In the outdoor bay of a cabinet air conditioner, a fan pushes air through a condenser and out of a grille in a removable cover, and this seal stops it from slipping round the coil. Taking x from the case's middle and z from 20 mm below the case, the coil's side lips reach from x ±175 to ±189 and its sill's rim from z 462 to 476, all 2.8 mm from the cover's back; the grille fills x ±173, z 483 to 745. The case's own top lip touches the cover from z 751.5 upwards, and a separate strip closes the coil's top. Expect rain and hot exhaust air, and a yearly need of 3,000.

Three sides need sealing, so the part is a U, open at the top where another strip does the work. It is die-cut in one piece from self-adhesive closed-cell foam, which takes up no rain, and leaves no joints at the lower corners. Stuck to the cover, it comes away with it and leaves the coil free.

Foam 4 mm thick is squeezed by 30% in the 2.8 mm gap. The band is 12 mm wide, from x ±175 to ±187 and from z 464 to 476. That keeps it 2 mm inside the outer edges of the lips and rim, and clear of the grille's holes by 2 mm at the sides and 7 below.

The legs end at z 751, half a millimetre short of the case's top lip. If they ran on, foam would be trapped there and hold the cover off the metal.

CAD program (build123d, mm):

```python
"""Condenser seal."""

from build123d import *

HEIGHT = 745
DEPTH = 200
SHEET = 1.0
FLANGE = 20
TOP = FLANGE + HEIGHT
REAR = DEPTH - SHEET
LIP = 13.5
COIL_SEAL = 4
SEAL_BAND = 12
FOAM_SQUEEZE = 0.3
TUBE_PITCH = 25.4
COIL_DEPTH, FIN_MARGIN = 44, 8
FIN_PITCH = 2
PACK_FINS = 25
PACKS = 7
COIL_LENGTH = PACKS * PACK_FINS * FIN_PITCH
COIL_LIP = 3
CONDENSER_TUBES = 22
CONDENSER_AT = (-COIL_LENGTH / 2, REAR - COIL_SEAL * (1 - FOAM_SQUEEZE) - COIL_LIP - COIL_DEPTH, 618.5)


def fin_height(tubes):
    return (tubes - 1) * TUBE_PITCH / 2 + 2 * FIN_MARGIN


SILL_Z = round(CONDENSER_AT[2] - fin_height(CONDENSER_TUBES) / 2 - 1)


def between(x0, x1, z0, z1, mode=Mode.ADD):
    with Locations((x0, z0)):
        Rectangle(x1 - x0, z1 - z0, align=Align.MIN, mode=mode)


half = COIL_LENGTH / 2
with BuildPart() as seal:
    with BuildSketch(Plane.XZ.offset(-REAR)):
        between(-half - SEAL_BAND, half + SEAL_BAND, SILL_Z - SEAL_BAND, TOP - LIP - 0.5)
        between(-half, half, SILL_Z, TOP, Mode.SUBTRACT)
    extrude(amount=COIL_SEAL)

result = seal.part
```
